The floor of a sheet-metal box is folded up from its front only, so its left edge hangs free beside a 1 l bottle. Design the piece that ties this edge to the box's left side.

Datum: inner corner of floor and left side, at the box's rear plane.
- Floor and side are both 1.5 mm sheet, at right angles. The box is 92 mm deep.
- The bottle is 86 mm across. Its centre is 59.5 mm from the side and 46 mm from the rear. Its lower edge is rounded to 8 mm, and it must stand flat on the floor.
- When someone leans on the pump, this edge takes up to 80 N downward.
- Sanitizer drips on it.
- The inside is open above and at the rear until the box's back goes on. A flange of the back then lies against the side's inner face, up to 18 mm from the rear.
- 20 a year.

The free edge needs a hanger that doesn't lift the bottle. An angle of 1.5 mm aluminium, 18 x 18 mm and 60 mm long, lies in the corner. Its floor leg ends under the bottle's rounded edge: at 1.5 mm height the bottle is only 39.7 mm in radius, which leaves 1.8 mm between them. The angle starts 24 mm from the rear, 6 mm clear of the back's flange.

It is laser-cut and folded once, then painted. Each leg has two 3.5 mm holes for 3 mm rivets, 42 mm apart and 12 mm from the corner. The floor's rivets carry 40 N each.

The load bends the floor leg at the fold: 80 N x 11.25 mm = 900 N mm, on a section 60 x 1.5 mm. That is 40 MPa, well within what 5052-H32 bears. A shorter piece would do for strength, but 60 mm supports the edge along most of the bottle's width.

The part in build123d (millimetres):

```python
"""Box cleat. Hangs the floor's edge from the left side, next to the bottle.

The origin is the middle of the box's lower rear edge, outside, with z up and the front towards -y. The brief's datum corner is at (-133.5, 0, 1.5)."""

from build123d import *

BOX_W = 270
SHEET_T = 1.5  # aluminium sheet, bent with an inside radius of one thickness
BOX_FLANGE = 18
RIVET_IN = 12
RIVET_MATE_HOLE = 3.5
CLEAT_X, CLEAT_Y, CLEAT_L, CLEAT_PITCH = SHEET_T - BOX_W / 2, -54, 60, 42
LEFT = (-1, 0, 0)
SIDES = (-1, 1)


def on(point, outward):
    """The place of a hole or fastener on a face."""
    return Plane(origin=point, z_dir=outward).location


def fold(plane, width, t, *corners):
    """One band of a folded sheet: its middle runs through the corners on the plane, and it is width wide, half to each side."""
    return plane, width, t, corners


def folded(plane, width, t, corners):
    """The band's section, with square bends of inside radius t, and half its width."""
    points = [Vector(c) for c in corners]
    ways = [(b - a).normalized() for a, b in zip(points, points[1:])]
    normals = [Vector(-w.Y, w.X) for w in ways]
    shifts = [normals[0], *(a + b for a, b in zip(normals, normals[1:])), normals[-1]]
    with BuildSketch(plane) as section:
        Polygon(*[p - n * t / 2 for p, n in zip(points, shifts)], *[p + n * t / 2 for p, n in zip(points, shifts)][::-1], align=None)
        for p, a, b in zip(points[1:], ways, ways[1:]):
            fillet(section.vertices().sort_by_distance(p + (b - a) * t / 2)[0], t)
            fillet(section.vertices().sort_by_distance(p - (b - a) * t / 2)[0], 2 * t)
    return section.sketch, width / 2


CLEAT_FLOOR_RIVETS = [(CLEAT_X + RIVET_IN, CLEAT_Y + s * CLEAT_PITCH / 2) for s in SIDES]
CLEAT_SIDE_RIVETS = [((-BOX_W / 2, y, SHEET_T + RIVET_IN), LEFT) for _, y in CLEAT_FLOOR_RIVETS]


def box_cleat_bands(t=SHEET_T):
    web = CLEAT_X + t / 2
    return [fold(Plane.XZ.offset(-CLEAT_Y), CLEAT_L, t, (web, t + BOX_FLANGE), (web, 1.5 * t), (CLEAT_X + BOX_FLANGE, 1.5 * t))]


with BuildPart() as cleat:
    extrude(*folded(*box_cleat_bands()[0]), both=True)
    with Locations(*CLEAT_FLOOR_RIVETS, *[on(*rivet) for rivet in CLEAT_SIDE_RIVETS]):
        Hole(RIVET_MATE_HOLE / 2, 2 * SHEET_T)

result = cleat.part
```
